A cap for the inner side of a robot's knee. It turns with the shin, hides the joint's screws, and must come off by hand for service. Distances run outward from the side face of the thigh's knee drum, which is 96 in diameter and turns against the cap through 150°.

- Shin disc: 60 diameter, from 1.0 to 8.0 out. A groove of 58.4 diameter runs round its inner edge, from 1.0 to 2.8 out, except at the bar.
- Shin bar: leaves the disc downward, as thick as the disc, 38 wide at 20 mm from the axis and 30 at 46.5.
- Cable: 2.5 thick, comes from the thigh at a radius of 44 and leaves beside the bar. The cap must house the slack for the whole 150°.
- The same piece fits both knees.
- Needed: 200 a year.

The cable sets the form. It needs a ring-shaped room in which a U-bend can roll as the knee turns, so the cap has two walls. The outer starts at 96 diameter, flush with the drum, and curves in to a face 20.6 mm out. The inner wall stands close round the shin disc. Between them the cable has 13 to 14 mm of radius near the rim.

Three short barbs inside the inner wall snap into the disc's groove. Their sloped flanks let the cap be prised off. When it is on, it keeps 0.3 mm of play along the axis, and its rim stands 0.3 to 0.6 mm off the drum. A slot 43 wide and 8 deep passes the bar and leaves room for the cable beside it.

Printed PA12 is springy enough for the barbs, and double walls with undercuts need no tool.

CAD program (FreeCAD, mm):

```python
"""Inner knee cap. It turns with the shin, and snaps over the shin link's disc. The ankle's cable rolls in the ring between its two walls.

z runs outward from the cap's rim, which lies 0.6 out from the drum's side face. The shin's bar leaves toward -x."""

import math

import FreeCAD as App
import Part
from FreeCAD import Vector

WALL = 2
BARB = 0.6
BARB_ARC = 16
BARB_ANGLES = (0, 96, -96)
KNEE_R = 48

ORIGIN = Vector(0, 0, 0)
Z_AXIS = Vector(0, 0, 1)


def outline(points):
    """A face in the XZ plane through corners (x, z), or (x, z, radius) where they are rounded."""
    corners = [Vector(p[0], 0, p[1]) for p in points]
    spans = []
    for i, p in enumerate(points):
        corner = corners[i]
        if len(p) == 2:
            spans.append((corner,))
            continue
        radius = p[2]
        back = (corners[i - 1] - corner).normalize()
        ahead = (corners[(i + 1) % len(corners)] - corner).normalize()
        half = back.getAngle(ahead) / 2
        tangent = radius / math.tan(half)
        middle = (back + ahead).normalize() * (radius / math.sin(half) - radius)
        spans.append((corner + back * tangent, corner + middle, corner + ahead * tangent))

    edges = []
    for i, span in enumerate(spans):
        if len(span) == 3:
            edges.append(Part.Arc(*span).toShape())
        edges.append(Part.LineSegment(span[-1], spans[(i + 1) % len(spans)][0]).toShape())
    return Part.Face(Part.Wire(edges))


def lathe(profile, angle=360):
    """Revolves a profile (radius, z) about the z axis."""
    return outline(profile).revolve(ORIGIN, Z_AXIS, angle)


def make_barbs(r):
    """Short barbs inside a round wall, which spring over the edge of a disc of radius r into its groove; the flank that holds them is sloped."""
    barb = lathe([(r + 0.5, 2.6), (r - BARB, 1.75), (r - BARB, 1.5), (r + 0.1, 0.2), (r + 0.5, 0.2)], BARB_ARC)
    return [barb.rotated(ORIGIN, Z_AXIS, a - BARB_ARC / 2) for a in BARB_ANGLES]


def face_groove(r, z):
    return [(r - 0.4, z), (r - 0.4, z - 0.4), (r + 0.4, z - 0.4), (r + 0.4, z)]


SHIN_DISC = 30
SHIN_PLATE = 7

h, r, seat_depth = 20, SHIN_DISC, SHIN_PLATE + 0.7
piece = lathe([(0, h), *face_groove(34.5, h), (39, h, 3), (KNEE_R - 1.2, 9, 14), (KNEE_R, 0), (KNEE_R - WALL, 0), (KNEE_R - 3.2, 8.3), (37.8, h - WALL), (r + 1.6, h - WALL),
               (r + 1.6, 0.2), (r + 0.25, 0.2), (r + 0.25, seat_depth), (r - 1, seat_depth), (r - 1, h - WALL), (0, h - WALL)])
piece = piece.fuse(make_barbs(r)).removeSplitter()
piece = piece.cut(Part.makeBox(45, 43, seat_depth + 0.3, Vector(-60, -21.5, 0)))

result = piece.removeSplitter()
Part.show(result)
```
